In the middle of a machine's bridge, a vertical member holds the column on which a 25 kg working head rises and falls. Measured back from the bridge's front plane, a column seat 70 wide and 600 high takes the first 10 mm, and two cross members have their front faces at 45: one over the lowest 100 mm of the height, one over the top 80. Floor and roof sheets leave 646 between them, doors leave 134 of width, and the drive can push up with 1,100 N at 300 in front of the bridge; 25 are made a year.

The push acts 327.5 mm in front of the middle of this member's section, so it brings 1,100 x 0.3275 = 360 N m, which tries to tilt the column. Tilt shows directly at the working point, so I use all the depth there is, 35 mm, and nearly all the width.

An S235 tube of 130 x 35 x 4 mm fits, with 2 mm to the door on each side. Its section modulus in the weak direction is about 14,700 mm³, which gives 360,000 / 14,700 = 24.5 N/mm². The wide face leaves a flat strip on both sides of the 70 mm seat for its welds.

No stock tube has this size, so it is made from 4 mm S235 sheet: a channel 130 wide and 31 deep, closed at the back by a flat of 126 x 4 that is welded along both edges and dressed flush. It is cut square to 646 mm and welded to both cross members. A solid bar would weigh 3.7 times as much for 1.8 times the stiffness.

The part in build123d (millimetres):

```python
"""Centre post. y = 0 is the middle of its depth, 27.5 behind the bridge's front plane; z = 0 is the underside of the floor sheet."""

from build123d import *

UP = (0, 0, 1)
BACK = (0, 1, 0)
RIGHT = (1, 0, 0)
CUT = Mode.SUBTRACT
BRIDGE_H = 650
SKIN_T = 2
ROOF_Z = BRIDGE_H - SKIN_T
POST_W, POST_D, POST_WALL = 130, 35, 4


def push(axis, sketch, span, mode=Mode.ADD):
    """Extrudes a sketch along an axis over a span. The sketch is drawn in (y, z) for X, (x, z) for Y and (x, y) for Z."""
    low, high = sorted(span)
    plane, way = {"X": (Plane.YZ.offset(low), RIGHT), "Y": (Plane.XZ.offset(-low), BACK), "Z": (Plane.XY.offset(low), UP)}[axis]
    extrude(plane * sketch, high - low, dir=way, mode=mode)


def tube(axis, w, h, wall, span):
    """Square or rectangular hollow section about an axis."""
    with BuildSketch() as section:
        RectangleRounded(w, h, 1.5 * wall)
        RectangleRounded(w - 2 * wall, h - 2 * wall, 0.5 * wall, mode=CUT)
    push(axis, section.sketch, span)


axis = "Z"
w = POST_W
h = POST_D
span = (SKIN_T, ROOF_Z)
wall = POST_WALL

with BuildPart() as piece:
    tube(axis, w, h, wall, span)

result = piece.part
```
